Two of these, line and neutral, stand in the supply inlet of a power strip: 40,000 a year.

Take the recess floor as datum. Above it the cord's connector expects a blade 6 x 2 mm, 15.5 mm high, that enters its spring contacts without scraping them. Below it the plastic body has a slot 4.5 mm long, 5.17 x 1.97 mm at the floor and 5.25 x 2.05 mm at its lower end. The blade goes in from above. It must not sink when the cord is pushed in with 150 N, or lift when it is pulled with 60 N; the three blades of the inlet share these.

A 4 mm² lead, its copper pressed to 1.8 x 3 mm, is soldered on below, away from the plastic. The earthed housing is 23 mm below the floor; stay 3 mm clear of it. Current can reach 20 A.

The outline is flat, so the blade is stamped from 2 mm C260 brass, tumbled and nickel plated.

Above the floor it is 6 mm wide and below it 5.2 mm. That leaves a 0.4 mm shoulder at each edge, which rests on the floor and takes the push. Once the blade is in, a small lug is pushed 0.5 mm out of each edge just under the slot, and this stops it from lifting.

The tip tapers at 25° on both faces to 0.6 mm, and its corners are rounded to 1.5 mm, so it spreads the connector's springs gradually.

The lead hooks through an eye of 2 x 4 mm, centred 11 mm below the floor, with its upper end 4.5 mm clear of the plastic. Beside the eye, 3.2 x 2 mm of brass remains, and 20 A gives 3.1 A/mm². The tail ends 15 mm below the floor, which leaves 8 mm to the housing.

CAD program (OpenSCAD, mm):

```openscad
// Blade.

$fn = 96;

BLADE_W = 6;
BLADE_T = 2;
BLADE_R = 1.5;
BLADE_H = 15.5;
BLADE_LAND = 0.6;
BLADE_TAPER = 25;
SHANK_W = 5.2;
SEAT = 4.5;
STAKE = [0.5, 0.8];
EYE_W = 2;
EYE_L = 4;
EYE_DOWN = 11;
EYE_PITCH = 6;
EYE_END = 4;

height = BLADE_H;
eyes = 1;
staked = true;

eps = 0.01;

// y = 0 is the shoulder, which bears on the inlet's floor.
module blade_outline(height, eyes, staked) {
    shank_l = EYE_DOWN + (eyes - 1) * EYE_PITCH + EYE_END;

    difference() {
        union() {
            hull() {
                translate([-BLADE_W / 2, 0])
                    square([BLADE_W, height - BLADE_R]);
                for (side = [-1, 1])
                    translate([side * (BLADE_W / 2 - BLADE_R), height - BLADE_R])
                        circle(r = BLADE_R);
            }
            translate([-SHANK_W / 2, -shank_l])
                square([SHANK_W, shank_l]);
            if (staked)  // a lug is pushed up out of each edge, under the seat
                translate([0, -SEAT - STAKE[1] / 2])
                    square([SHANK_W + 2 * STAKE[0], STAKE[1]], center = true);
        }

        for (k = [0 : eyes - 1])  // a solder eye for each lead
            translate([0, -EYE_DOWN - k * EYE_PITCH])
                hull()
                    for (end = [-1, 1])
                        translate([0, end * (EYE_L - EYE_W) / 2])
                            circle(d = EYE_W);

        if (staked)
            for (side = [0, 1])
                mirror([side, 0])
                    translate([SHANK_W / 2 - STAKE[0], -SEAT - 2 * STAKE[1]])
                        square([STAKE[0] + eps, STAKE[1]]);
    }
}

// lead-in on both faces
module lead_in() {
    run = (BLADE_T - BLADE_LAND) / 2 / tan(BLADE_TAPER);
    over = eps / tan(BLADE_TAPER);  // carries the slope past the faces

    rotate([90, 0, 90])
        linear_extrude(height = BLADE_W + 2 * eps, center = true)
            polygon([
                [BLADE_LAND / 2 - eps, height + over],
                [BLADE_T / 2 + eps, height - run - over],
                [BLADE_T / 2 + eps, height + over]
            ]);
}

module blade() {
    difference() {
        rotate([90, 0, 0])
            linear_extrude(height = BLADE_T, center = true)
                blade_outline(height, eyes, staked);
        lead_in();
        mirror([0, 1, 0])
            lead_in();
    }
}

blade();
```
